Two halves of a vehicle roll freely against each other about a lengthwise pivot. This wall is the front end of the rear half; it holds the pivot's housing and ends the swing. All sizes are from the pivot's axis.

- The housing is a steel tube, 120 outside, that passes through the wall.
- Side plates stand 285 either side. The floor lies 95 below.
- A round pin of 45, fixed to the front half, reaches through the wall 170 above the axis. The swing must end at 25° each way.
- At the end of the swing the pin has to lift the rear half: 3.7 kN m about the axis.
- Outdoors, wet and muddy. We need 25 a year.

A laser can cut the stop straight into the wall, so the swing needs no extra piece. The slot follows an arc of radius 170 and is 47 wide, which gives the pin 1 mm on each side. Its arc is shortened to suit, so that the pin meets the round end at exactly 25°.

The pin presses with 3,700 / 0.17 = 21.8 kN. On S355 of 8 mm that is 21,800 / (45 × 8) = 61 MPa of bearing pressure. The wall rises to 280 above the axis, which leaves 86 mm of plate over the slot.

The housing's hole is 120.4, a close fit for welding. Two windows of 95 × 250 beside the pivot save 2.9 kg and stay 46 mm clear of the slot's ends. The wall is welded to side plates and floor and powder coated with them.

The part in build123d (millimetres):

```python
"""Rear bulkhead. x points to the left, y up from the ground and z forward; the pivot's axis lies at x = 0, y = 400."""

import math
from functools import cache
from build123d import *

FRAME_IN = 285
BELLY_Z = 305
BULKHEAD_T = 8
PIVOT_Z = 400
PIVOT_SWING = 25
PIVOT_STOP_R = 170
PIVOT_STOP_D = 45
HOUSING_D = 120


def outline(points, plane=Plane.XY):
    """A face through corners (x, y), or (x, y, radius)."""
    corners = [tuple(p[:2]) for p in points]
    area = sum(a[0] * b[1] - a[1] * b[0] for a, b in zip(corners, corners[1:] + corners[:1]))
    with BuildSketch(plane) as sketch:
        Polygon(*(corners if area > 0 else corners[::-1]), align=None)
        for x, y, radius in (p for p in points if len(p) > 2):
            fillet(sketch.vertices().sort_by_distance((x, y, 0))[0], radius)
    return sketch.sketch


def pierced(points, holes=(), windows=(), slots=(), plane=Plane.XY):
    """A blank: its outline, less round holes (x, y, d), windows (outlines) and slots (x, y, length, width, angle)."""
    with BuildSketch(plane) as sketch:
        add(outline(points))
        for d in {h[2] for h in holes}:
            with Locations(*[h[:2] for h in holes if h[2] == d]):
                Circle(d / 2, mode=Mode.SUBTRACT)
        for window in windows:
            add(outline(window), mode=Mode.SUBTRACT)
        for size in {s[2:] for s in slots}:
            with Locations(*[s[:2] for s in slots if s[2:] == size]):
                SlotOverall(*size, mode=Mode.SUBTRACT)
    return sketch.sketch


def rectangle(x0, y0, x1, y1, radius=0):
    return [(x, y, radius) if radius else (x, y) for x, y in ((x0, y0), (x1, y0), (x1, y1), (x0, y1))]


@cache
def make_rear_bulkhead():  # the curved slot ends the pivot's travel
    with BuildPart() as bulkhead:
        with BuildSketch():
            add(pierced(rectangle(-FRAME_IN, BELLY_Z, FRAME_IN, 680), [(0, PIVOT_Z, HOUSING_D + 0.4)], [rectangle(-235, 370, -140, 620, 30), rectangle(140, 370, 235, 620, 30)]))
            half = PIVOT_SWING - math.degrees(1 / PIVOT_STOP_R)
            with BuildLine(mode=Mode.PRIVATE) as path:
                CenterArc((0, PIVOT_Z), PIVOT_STOP_R, 90 - half, 2 * half)
            SlotArc(path.edge(), PIVOT_STOP_D + 2, mode=Mode.SUBTRACT)
        extrude(amount=BULKHEAD_T)
    return bulkhead.part


result = make_rear_bulkhead()
```
